A generator's inverter loses about 170 W. This part cools it, carries its board and holds the potting resin until it sets. The datum is the middle of the mounting plane; x runs toward the control panel, y up.

- Four M6 bolts at x ±112, y ±96, into brackets that leave 194 mm between them.
- Inward, the engine fan's round inlet, 200 mm across, begins at 56 mm. Outward, a cover leaves 50 mm. Height: 230 mm.
- Board: 176 x 208 mm, on M3 screws at (-80, 64), (80, 94), (-80, -80), (80, -94), (24, -80) and (80, -38), its underside 11.5 mm above the cooled floor.
- Four transistors on that floor, M3 screws at x -54 and -18, y 76.3 and 46.8. Rectifier, M5, at (54, -66).
- Air up to 40 °C. 40,000 a year.

Resin needs a tray and heat needs fins, so I make both as one die casting in A380 aluminium. The tray is 188 x 220 mm and fits between the brackets. Its floor lies 12 mm inward and its rim stands 24 mm outward, which leaves about 23 mm of depth above the board.

Fifteen upright fins stand behind the floor, 12 mm apart, 204 mm long and 32 mm high. Their flanks give 30 x 204 x 32 mm = 0.196 m² in the fan's stream. The tips stay 9 mm short of the inlet, so air can turn into it. A heat run must confirm the temperatures.

The fins taper from 3.6 mm at the root so that they leave the die. The transistor and rectifier screws fall midway between fins, where bosses fill the gap and lengthen the threads. Six posts carry the board. Four ears, 4 mm thick, take the mounting bolts, and the threads are tapped after casting.

The part in FreeCAD (millimetres):

```python
"""Heat sink."""

import math

import FreeCAD as App
import Part
from FreeCAD import Vector

LOOSE_HOLE = 8  # for M6 where a piece meets the welded frame
COVER_BOLTS = (224, 232)
EAR_Z = 96
EAR_T = 4
TRAY, TRAY_CORNER, TRAY_DEPTH, TRAY_RIM, TRAY_WALL, FINS, FIN_PITCH, FIN_H = (188, 220), 20, 12, 24, 3, 15, 12, 32
BOARD_LIFT = 11.5
POSTS = [(-80, 64), (80, 94), (-80, -80), (80, -94), (24, -80), (80, -38)]
BRIDGE_X = (-54, -18)
HIGH_ROW = 57.5
LOW_ROW = 28
TAB_HOLE = 18.8
DIODES_AT = (54, -66)


def corners(w, h):
    return [(i * w / 2, j * h / 2) for i in (-1, 1) for j in (-1, 1)]


def inset(height, taper):
    return height * math.tan(math.radians(taper))


def block(w, h, height, dx, dy):
    """Block on the XY plane; each side leans in by dx or dy at the top."""
    wedge = Part.makeWedge(
        -w / 2, 0, -h / 2, -h / 2 + dy, -w / 2 + dx,
        w / 2, height, h / 2, h / 2 - dy, w / 2 - dx,
    )
    return wedge.rotated(Vector(0, 0, 0), Vector(1, 0, 0), 90)


def rounded(w, h, r, height, taper):
    """Block with round corners and drafted sides, widest on the XY plane."""
    d = inset(height, taper)
    quarter = Part.makeCone(r, r - d, height, Vector(0, 0, 0), Vector(0, 0, 1), 90)
    pieces = [block(w - 2 * r, h, height, 0, d)]
    for angle, i, j in ((0, 1, 1), (90, -1, 1), (180, -1, -1), (270, 1, -1)):
        corner = quarter.rotated(Vector(0, 0, 0), Vector(0, 0, 1), angle)
        pieces.append(corner.translated(Vector(i * (w / 2 - r), j * (h / 2 - r), 0)))
    return block(w, h - 2 * r, height, d, 0).multiFuse(pieces).removeSplitter()


def upward(z, shape, *places):
    """Copies of the shape that stand on height z."""
    return [shape.translated(Vector(x, y, z)) for x, y in places or [(0, 0)]]


def downward(z, shape, *places):
    """Copies of the shape that hang from height z."""
    return upward(z, shape.rotated(Vector(0, 0, 0), Vector(1, 0, 0), 180), *places)


def edges_in(shape, low, high):
    box = App.BoundBox(*low, *high)
    return [edge for edge in shape.Edges if box.isInside(edge.BoundBox)]


TRAY_EARS = corners(COVER_BOLTS[0], 2 * EAR_Z)
TRANSISTORS = [(x, y) for x in BRIDGE_X for y in (HIGH_ROW, LOW_ROW)]
TAB_SCREWS, TAB_BOSS, DIODES_BOSS, POST_TOP, POST_THREAD = [(x, y + TAB_HOLE) for x, y in TRANSISTORS], 3, 7, BOARD_LIFT - TRAY_DEPTH, 7


def sink_casting():
    """Die-cast tray of the inverter, with fins across the fan's inlet."""
    (w, h), back = TRAY, -TRAY_DEPTH - TRAY_WALL
    floor = downward(0, rounded(w, h, TRAY_CORNER, -back, 2))[0]
    rim = upward(0, rounded(w, h, TRAY_CORNER, TRAY_RIM, 1.2))
    ears = upward(0, rounded(44, 17, 6, EAR_T, 3), *corners(COVER_BOLTS[0] - 24, 2 * EAR_Z))
    pocket = downward(
        TRAY_RIM,
        rounded(
            w - 2 * TRAY_WALL + 0.8, h - 2 * TRAY_WALL + 0.8, TRAY_CORNER - TRAY_WALL + 0.4,
            TRAY_RIM + TRAY_DEPTH, 1.2,
        ),
    )[0]
    fins = downward(
        back,
        rounded(3.6, h - 16, 1.7, FIN_H, 1.7),
        *[(FIN_PITCH * (i - (FINS - 1) / 2), 0) for i in range(FINS)],
    )

    part = floor.multiFuse(rim + ears).cut(pocket).multiFuse(fins).removeSplitter()

    # roots of the fins, then the floor of the tray
    part = part.makeFillet(
        1, edges_in(part, (-w / 2 + 4, -h / 2 + 4, back - 0.5), (w / 2 - 4, h / 2 - 4, back + 0.5))
    )
    part = part.makeFillet(
        1.5, edges_in(part, (-w, -h, -TRAY_DEPTH - 0.5), (w, h, -TRAY_DEPTH + 0.5))
    )

    # bosses between the fins
    d = inset(TAB_BOSS, 3)
    tab_bosses = downward(back, block(FIN_PITCH, 8, TAB_BOSS, d, d), *TAB_SCREWS)
    d = inset(DIODES_BOSS, 2)
    diodes_boss = downward(back, block(FIN_PITCH, 10.4, DIODES_BOSS, d, d), DIODES_AT)
    post_h = POST_TOP + TRAY_DEPTH
    posts = upward(-TRAY_DEPTH, Part.makeCone(8.5 / 2, 8.5 / 2 - inset(post_h, 3), post_h), *POSTS)
    hole_r = (LOOSE_HOLE + 0.5) / 2
    ear_holes = downward(EAR_T, Part.makeCone(hole_r, hole_r - inset(EAR_T, 4), EAR_T), *TRAY_EARS)
    return part.multiFuse(tab_bosses + diodes_boss + posts).cut(ear_holes).removeSplitter()


result = (
    sink_casting()
    .cut(downward(-TRAY_DEPTH, Part.makeCylinder(3 / 2, TRAY_WALL + TAB_BOSS), *TAB_SCREWS))
    .cut(downward(-TRAY_DEPTH, Part.makeCylinder(5 / 2, TRAY_WALL + DIODES_BOSS), DIODES_AT))
    .cut(downward(POST_TOP, Part.makeCylinder(3 / 2, POST_THREAD + 1), *POSTS))
    .cut(downward(POST_TOP, Part.makeCylinder(2.5 / 2, POST_THREAD + 2.5), *POSTS))
    .removeSplitter()
)
Part.show(result)
```
